Metal cuffs on a leg brace are screwed on from the side that faces the leg. The wearer must not feel the screw heads.

What is given:
- two M5 button-head screws, 30 mm apart one above the other, with heads 9.5 mm across and 2.75 mm high
- a flat of the cuff round them, at least 26 mm wide and 70 mm high, with the screws' line 11 mm from its front edge; beyond the flat the cuff curves away
- the clothed thigh or calf, which presses here only lightly, since the cuff's main push is further round
- sweat and rubbing
- a fitter who retightens the screws with a key

One design should suit thigh and calf cuffs: 80 pieces a year.

Rather than cap each screw, I surround both with one foam pad that stands higher than they do. At 4 mm it is 1.25 mm above the 2.75 mm heads, enough under light pressure.

The pad is 22 mm wide, 11 mm to each side of the screws' line. It ends flush with the cuff's front edge and stays on the flat of either cuff, where its bond isn't forced round a bend. At 60 mm high it leaves 5 mm of the cuff free above and below. R6 corners keep it from peeling.

Two 10 mm holes, 30 mm apart, clear the heads by 0.25 mm all round and let a key in without lifting the pad. It is a plain outline cut from foam sheet and bonded on.

The model, in CadQuery:

```python
"""Cuff pad."""

import cadquery as cq

CUFF_SCREW_PITCH = 30
CUFF_CORNER_R = 6
CUFF_PAD_W, CUFF_PAD_H, CUFF_PAD_T, CUFF_PAD_HOLE = 22, 60, 4, 10  # it stands over the screws' heads

pad = (
    cq.Workplane("XY")
    .rect(CUFF_PAD_W, CUFF_PAD_H)
    .extrude(CUFF_PAD_T)
    .edges("|Z")
    .fillet(CUFF_CORNER_R)
    .faces(">Z")
    .workplane(origin=(0, 0, CUFF_PAD_T))
    .pushPoints([(0, -CUFF_SCREW_PITCH / 2), (0, CUFF_SCREW_PITCH / 2)])
    .hole(CUFF_PAD_HOLE)
)

result = pad
```
